Two hundred a year are needed of the outer wall of a round lifting magnet, which brings up to 0.114 Wb of flux from the outer pole ring back to the top plate and takes the knocks of a scrap yard. Measured from the pole faces, the pole ring (780 mm outside, 700 mm bore) ends at 40 mm and the 800 mm top plate begins at 205 mm; both are joined to the wall by continuous watertight seams. Inside are a 660 mm coil that needs at least 8 mm of room all round, and a closing plate of 699.8 mm diameter whose upper face is level with the ring's top and must rest on the wall when scrap hits it from below.

The wall must conduct flux, seal, and hold up a plate. S235 does the first and welds easily. I flame-cut a strip, roll it and weld its seam, which closes a 2 mm gap; the mean radius is about ten thicknesses, an easy bend.

The height is 205 − 40 = 165 mm. The outside is 750 mm, which leaves ledges of 15 mm on the pole ring and 25 mm under the top plate for fillet welds.

The 35 mm thickness comes from the lower edge: 25 mm stands on the ring and 10 mm reaches inside its bore as the closing plate's seat. The bore of 680 mm leaves 10 mm round the coil. The section is 78,600 mm², so 0.114 Wb makes 1.45 T, which S235 still carries short of saturation.

The model, in CadQuery:

```python
"""Shell; z = 0 is its lower edge, 40 mm above the pole faces."""

import cadquery as cq

TOP_T = 25
TOP = 230
RING_BAR = 40
SHELL_D = 750
SEAM_GAP = 2
SHELL_T = 35  # it reaches 10 mm in past the pole ring, as the bottom plate's outer seat
ROOF = TOP - TOP_T
SHELL_H, SHELL_BORE = ROOF - RING_BAR, SHELL_D - 2 * SHELL_T

seam = (
    cq.Workplane("XY", origin=(0, -SEAM_GAP, 0))
    .box(SHELL_D, SEAM_GAP, SHELL_H, centered=False)
)

result = (
    cq.Workplane("XY")
    .circle(SHELL_D / 2)
    .circle(SHELL_BORE / 2)
    .extrude(SHELL_H)
    .cut(seam)
)
```
